A warning beacon on a pole has to stand upright at the back of a drill's rod holder. The holder is 4 mm mild steel sheet, and its rear face leans 14 degrees from vertical. The beacon's M12 stud points down, on an axis 21.6 mm behind that face at the height of the part's underside. It needs a lock nut below and a flat seat for a 20 mm shoulder above. The pole is 266 mm tall, and somebody will grab it: allow 200 N at the top. It lives outdoors, and 60 a year are wanted.

Grabbing the pole is the real load; the lamp itself weighs next to nothing. 200 N x 266 mm = 53 N m at the weld. A plate 50 mm wide and 8 mm thick has a section modulus of 533 mm³, so it sees about 100 MPa there, and less than 140 MPa across the stud's hole, comfortable for S355.

The part is a flat laser-cut tongue about 44 mm long, welded level to the leaning sheet. Its straight edge meets the face at the underside and leaves a 2 mm wedge at the top, which the weld fills, so no bevel is needed. The 50 mm width also spreads the pull over the thin holder.

A 13.5 mm hole takes the stud, with flat plate all round for the shoulder and the nut. The free corners are rounded to 20 mm, because the shelf sticks out where people load rods.

The part in build123d (millimetres):

```python
"""Beacon shelf."""

import math
from build123d import *

UP = Vector(0, 0, 1)
CLEAR = {3: 3.4, 4: 4.5, 6: 6.6, 8: 9, 10: 11, 12: 13.5, 16: 17.5}  # clearance holes for metric threads
ROD_ANGLE, GUIDE_Y, GUIDE_Z = 14, 180, 268
HOLDER_S = (840, 2393)
BEACON_AT = (283, 2450, 1150)


def spot(place, x=0, y=0, z=0):
    return (place * Pos(x, y, z)).position


def heading(place, way):
    return spot(place, *way) - place.position


def tan(angle):
    return math.tan(math.radians(angle))


def outline(*corners):
    """A face through corners (x, y) or (x, y, radius)."""
    if sum(a[0] * b[1] - a[1] * b[0] for a, b in zip(corners, corners[1:] + corners[:1])) < 0:
        corners = corners[::-1]
    points, turns = [Vector(*c[:2]) for c in corners], []
    for k, (corner, p) in enumerate(zip(corners, points)):
        r = corner[2] if len(corner) > 2 else 0
        a, b = (points[k - 1] - p).normalized(), (points[(k + 1) % len(points)] - p).normalized()
        half = math.radians(a.get_angle(b)) / 2
        reach = r / math.tan(half)
        turns.append((p + a * reach, p + (a + b).normalized() * (r / math.sin(half) - r), p + b * reach) if r else (p,))
    edges = []
    for turn, following in zip(turns, turns[1:] + turns[:1]):
        if len(turn) == 3:
            edges.append(Edge.make_three_point_arc(*turn))
        if (following[0] - turn[-1]).length > 1e-6:
            edges.append(Edge.make_line(turn[-1], following[0]))
    return Face(Wire(edges))


def pad(face, length, on=Location(), mode=Mode.ADD):
    """Extrudes a sketch that lies on a place."""
    extrude(on * face, amount=length, dir=heading(on, UP), mode=mode)


def holes(d, *places, depth=None):
    with Locations(*places):
        Hole(d / 2, depth)


def web_y(s, z):
    """Where a holder's web crosses the height z."""
    return GUIDE_Y + s / math.cos(math.radians(ROD_ANGLE)) - (z - GUIDE_Z) * tan(ROD_ANGLE)


web = web_y(HOLDER_S[1], BEACON_AT[2] - 8) - BEACON_AT[1]
with BuildPart() as p:
    pad(outline((-25, web), (25, web), (25, 22, 20), (-25, 22, 20)), 8)
    holes(CLEAR[12], (0, 0))

result = p.part
```
